When the user pulls the grip of an SFP+ plug, this part carries the pull forward to a rocker that frees the latch. Sizes in mm; x from the middle, y from the nose, z from the underside.
- Travel: 2 straight back. The housing offers stop faces at y 44.4 and y 48, at x 5.0 to 5.7 each side, below z 4.6.
- Rocker pins: 1.0 across, x ±4.85 to ±5.85, at y 42.2, z 5.57 at rest, rising to z 5.7 in mid-travel.
- Side channels: x ±5.0 to ±5.95, z 4.6 to 7.7.
- Two return springs, 1.2 inside, begin at y 46, x ±3.8, z 3.8.
- A plastic grip is moulded on behind y 57.3, above the cable.
- The cover, 10.6 high at the rear, ends at y 55.2 out to x ±3.9, and at y 54.3 from there to x ±6.05. Behind it two posts of the housing, at x ±2.8 to ±4.9, reach up to z 9.8.
- The cable, with a boot 5.4 across at z 5.2, is already in place when this part goes in from above.
- Pull: 12.5 N. Quantity: 100,000 a year.

Because the cable is already there, the part has to straddle it: a bridge on top, two legs and an arm along each side, open underneath. Stainless 304 strip, 0.5 mm thick, does this in one progressive die and leaves play in the 0.95 mm channels.

Each arm has a notch 1.1 mm wide, open downward, that drops over the 1.0 mm pin. It reaches up to z 6.4, because the pin rises as the rocker turns.

A lug folds inward from each arm, 1.6 mm long between y 44.4 and 46. Its front face meets the forward stop, and its rear face meets the other after 2 mm, so one feature sets both ends of travel. A pilot 0.8 × 0.5 mm on each lug enters the spring and holds it during assembly.

Four 0.9 mm holes in the bridge let the grip's plastic run through and lock. Together they give it 2.5 mm² in shear, or 5 MPa at 12.5 N.

The model, in CadQuery:

```python
"""Release slider. Open underneath, so that it drops in over the cable."""

import cadquery as cq

NOTCH_Y, LAND_Y, LAND_X = 54.3, 55.2, 4  # the cover's rear edge, round the slider's bridge
PLAY = 0.1
ROOF_Z = 7.7
SLIDER_T, SLIDER_R, SLIDER_X, SLIDER_Z = 0.5, 0.5, 5.7, 10.5
BRIDGE_Y, BRIDGE_GAP = (NOTCH_Y + 0.2, 59.5), 0.2
STROKE, SLIDE_PLAY, LEG_Y, EAR_CORE_Z = 2, 0.2, 56.7, 6.9
ARM_Y, ARM_Z = 40.3, (4.8, ROOF_Z - SLIDE_PLAY)
KEY_HOLE_D, KEY_HOLES_X, KEY_HOLE_Y = 0.9, (-3.15, -1.05, 1.05, 3.15), 58.4  # the tab's plastic runs through
LUG_X, LUG_Y, PILOT_W, PILOT_L = 2.9, (44.4, 46), 0.8, 1.5
SPRING_X, SPRING_Z = 3.8, 3.8
PIVOT_Y = 43.2
PIVOT_Z = 1.7
HORN_L = 4
PIN_D = 1
PIN_Y = PIVOT_Y - STROKE / 2  # at the end of the rocker's swing

SLIDER_BEND = SLIDER_R + SLIDER_T
FORK_Y, FORK_Z = (PIN_Y - (PIN_D + PLAY) / 2, PIN_Y + (PIN_D + PLAY) / 2), PIVOT_Z + HORN_L + PIN_D / 2 + SLIDE_PLAY  # a notch over the rocker's pin
LEG = [(ARM_Y, ARM_Z[0]), (FORK_Y[0], ARM_Z[0]), (FORK_Y[0], FORK_Z), (FORK_Y[1], FORK_Z), (FORK_Y[1], ARM_Z[0]), (LEG_Y, ARM_Z[0]), (LEG_Y, EAR_CORE_Z),
       (BRIDGE_Y[1], EAR_CORE_Z), (BRIDGE_Y[1], SLIDER_Z - SLIDER_BEND), (BRIDGE_Y[0], SLIDER_Z - SLIDER_BEND), (BRIDGE_Y[0], ARM_Z[1]), (ARM_Y, ARM_Z[1])]

inner_x, high = SLIDER_X - SLIDER_T, SLIDER_Z - SLIDER_T / 2

# Bridge and legs
bridge = (
    cq.Workplane("XZ", origin=(0, BRIDGE_Y[0], 0))
    .moveTo(-SLIDER_X, EAR_CORE_Z)
    .lineTo(-SLIDER_X, SLIDER_Z - SLIDER_BEND)
    .tangentArcPoint((SLIDER_BEND, SLIDER_BEND))
    .lineTo(SLIDER_X - SLIDER_BEND, SLIDER_Z)
    .tangentArcPoint((SLIDER_BEND, -SLIDER_BEND))
    .lineTo(SLIDER_X, EAR_CORE_Z)
    .lineTo(inner_x, EAR_CORE_Z)
    .lineTo(inner_x, SLIDER_Z - SLIDER_BEND)
    .tangentArcPoint((-SLIDER_R, SLIDER_R))
    .lineTo(SLIDER_BEND - SLIDER_X, SLIDER_Z - SLIDER_T)
    .tangentArcPoint((-SLIDER_R, -SLIDER_R))
    .lineTo(-inner_x, EAR_CORE_Z)
    .close()
    .extrude(-(BRIDGE_Y[1] - BRIDGE_Y[0]))
)
notch = (
    cq.Workplane("XY", origin=(0, BRIDGE_Y[0], high))
    .box(2 * (LAND_X + BRIDGE_GAP), 2 * (LAND_Y - NOTCH_Y), 2 * SLIDER_T)
    .edges("|Z")
    .fillet(SLIDER_T / 2)
)
key_holes = (
    cq.Workplane("XY", origin=(0, 0, high))
    .pushPoints([(at_x, KEY_HOLE_Y) for at_x in KEY_HOLES_X])
    .circle(KEY_HOLE_D / 2)
    .extrude(SLIDER_T, both=True)
)
bridge = bridge.cut(notch).cut(key_holes)
leg = cq.Workplane("YZ", origin=(inner_x, 0, 0)).polyline(LEG).close().extrude(SLIDER_T)

# Lugs, each with a pilot for its spring
lug = (
    cq.Workplane("XZ", origin=(0, LUG_Y[0], 0))
    .moveTo(LUG_X, SPRING_Z - SLIDER_T / 2)
    .lineTo(SLIDER_X - SLIDER_BEND, SPRING_Z - SLIDER_T / 2)
    .tangentArcPoint((SLIDER_BEND, SLIDER_BEND))
    .lineTo(SLIDER_X, ARM_Z[0])
    .lineTo(inner_x, ARM_Z[0])
    .lineTo(inner_x, SPRING_Z + SLIDER_T / 2 + SLIDER_R)
    .tangentArcPoint((-SLIDER_R, -SLIDER_R))
    .lineTo(LUG_X, SPRING_Z + SLIDER_T / 2)
    .close()
    .extrude(-(LUG_Y[1] - LUG_Y[0]))
)
pilot = cq.Workplane("XY", origin=(SPRING_X, LUG_Y[1] + PILOT_L / 2, SPRING_Z)).box(PILOT_W, PILOT_L, SLIDER_T)

side = leg.union(lug).union(pilot)
result = bridge.union(side).union(side.mirror("YZ"))
```
